- What it is: a play aerial for the nose of a toy space car, tilted by a child's fingers.
- It hangs on a post with an eye 8 mm across. The eye's bore is 4.4 mm and 5.6 mm long, with a 0.3 mm chamfer at 45° at both ends. The eye's near face lies in the post's middle plane, and this part sits against it.
- The tilt axis is level, 20 mm above the front wing, which ends 13.9 mm ahead of the axis. The dish should point from 20° below level to straight up.
- It may reach 35 mm from the axis.
- It stays at any angle under its own weight, clicks on and pulls off by hand, without tools.
- Light knocks; 100,000 a year.

Friction has to hold it, so the pivot is also the spring. It is a 4.3 mm pin split by a 2.4 mm slot into two prongs about 0.95 mm thick. Their barbs press on the chamfer at the eye's far end and stay bent by 0.15 mm there. Each barb is the prong's own circle shifted outward, so all of it passes the bore when the prong bends. A prong's section is a segment of a circle, and its outer side lies 0.56 mm from the neutral axis. The strain there is then about 3 x 0.56 x 0.45 / 5.6² = 2.4%, which ABS takes for the moment of the click. A sharp corner at the prongs' roots would more than double that strain. So they have a radius of 0.3 mm on their outer side, which the click stretches. It is about a third of a prong's thickness and holds the peak to about 1.3 x 2.4 = 3.1%, in the skin only. The chamfer at the near end of the post's eye has room for it.

The bowl is 28.2 mm across, 6 mm deep and about 1.1 mm thick, so it weighs little on the joint. A 3.3 mm stem joins it to an eye 3.4 mm thick that lies against the post. A centre pin ends 25.5 mm from the axis, inside the 35 mm allowed. With the dish 20° below level, the rim's lowest point is 20.3 mm under the axis but 14.7 mm ahead of it, so it hangs in front of the wing.

All of it is one moulding, parted on its axis and through the split pivot. One slide forms the bowl, another a dimple in the eye.

CAD program (CadQuery, mm):

```python
"""Dish. The eye about y at the origin, the dish's axis along z."""

import math
import cadquery as cq

PLUG_PLAY = 0.1
BARB = 0.3  # of the pivot; it presses on a chamfer of 45 degrees, takes up the play and lets go by hand
KNUCKLE_D = 8
KNUCKLE_T = 3.4
DIMPLE_D = 2.5
PIVOT_D, PIVOT_SLIT, PIVOT_SPRING = 4.4, 2.4, 0.15  # each prong sits bent by the last
PIVOT_ROOT = 0.3  # radius on the outer side of the prongs' roots; it lies within the near chamfer of the post's eye
EYE_L = 5.6
DISH_D = 28.2
DISH_RIM = 21
DISH_DEPTH = 6
DISH_T, DISH_EDGE = 1.1, 0.4
STEM_D, FEED_D, FEED_TIP = 3.4, 2.6, 25.5


def dish_bowl(wall=0.0):
    """The bowl about z, opening toward +z; with wall, its hollow."""
    r, apex = DISH_D / 2 - wall, DISH_RIM - DISH_DEPTH + wall
    edge = DISH_RIM - (0.2 if wall else 1)
    return (
        cq.Workplane("XZ")
        .bezier([(0, apex), (r / 2, apex), (r, edge)])
        .lineTo(r, DISH_RIM)
        .lineTo(0, DISH_RIM)
        .close()
        .revolve(360, (0, 0, 0), (0, 1, 0))
    )


def prong():
    """Half of the split pivot. Its barb is the same circle shifted outward, so that all of it passes the eye when the prong bends."""
    r, crest = (PIVOT_D - PLUG_PLAY) / 2, PLUG_PLAY / 2 + PIVOT_SPRING + BARB
    stations = [(-0.2, 0), (EYE_L - crest, 0), (EYE_L, crest), (EYE_L + 0.15, crest), (EYE_L + 1.1, -0.2)]
    circles = [
        cq.Wire.makeCircle(r, cq.Vector(0, KNUCKLE_T / 2 + y, shift), cq.Vector(0, 1, 0))
        for y, shift in stations
    ]
    shank = cq.Workplane(obj=cq.Solid.makeLoft(circles, True))
    foot, bend = KNUCKLE_T / 2 - 0.03, PIVOT_ROOT * (1 - math.sqrt(0.5))  # the radius runs out just under the eye's drafted face
    root = (
        cq.Workplane("XY")
        .moveTo(r + PIVOT_ROOT, foot)
        .threePointArc((r + bend, foot + bend), (r, foot + PIVOT_ROOT))
        .lineTo(0, foot + PIVOT_ROOT)
        .lineTo(0, foot - 0.4)
        .lineTo(r + PIVOT_ROOT, foot - 0.4)
        .close()
        .revolve(360, (0, 0, 0), (0, 1, 0))
    )
    side = (
        cq.Workplane("XY", origin=(0, 0, PIVOT_SLIT / 2))
        .box(10, 12, 5 - PIVOT_SLIT / 2, centered=(True, False, False))
    )
    return shank.union(root).intersect(side)


bowl = dish_bowl().edges(">Z").fillet(DISH_EDGE).cut(dish_bowl(DISH_T))

apex = DISH_RIM - DISH_DEPTH
stem = cq.Workplane("XY", origin=(0, 0, 2)).circle((STEM_D - 0.1) / 2).extrude(apex + 0.6 - 2)
feed = (
    cq.Workplane("XY", origin=(0, 0, apex + 0.6))
    .circle(FEED_D / 2)
    .extrude(FEED_TIP - apex - 0.6, taper=2)
    .edges(">Z")
    .fillet(2 * DISH_EDGE)
)

eye = cq.Workplane("XZ").cylinder(KNUCKLE_T, KNUCKLE_D / 2).edges("%CIRCLE").fillet(DISH_EDGE)
half = [(-5, KNUCKLE_T / 2 - 0.06), (0, KNUCKLE_T / 2), (5, KNUCKLE_T / 2 - 0.06)]  # draft on the eye's faces
eye = eye.intersect(
    cq.Workplane("XY", origin=(0, 0, -5))
    .polyline(half[::-1] + [(x, -y) for x, y in half])
    .close()
    .extrude(10)
)

dimple = (
    cq.Workplane("ZX", origin=(0, -KNUCKLE_T / 2, 0))
    .circle(DIMPLE_D / 2)
    .extrude(0.4, taper=10)
)

result = (
    bowl.union(stem)
    .union(feed)
    .union(eye)
    .union(prong())
    .union(prong().mirror("XY"))
    .cut(dimple)
)
```
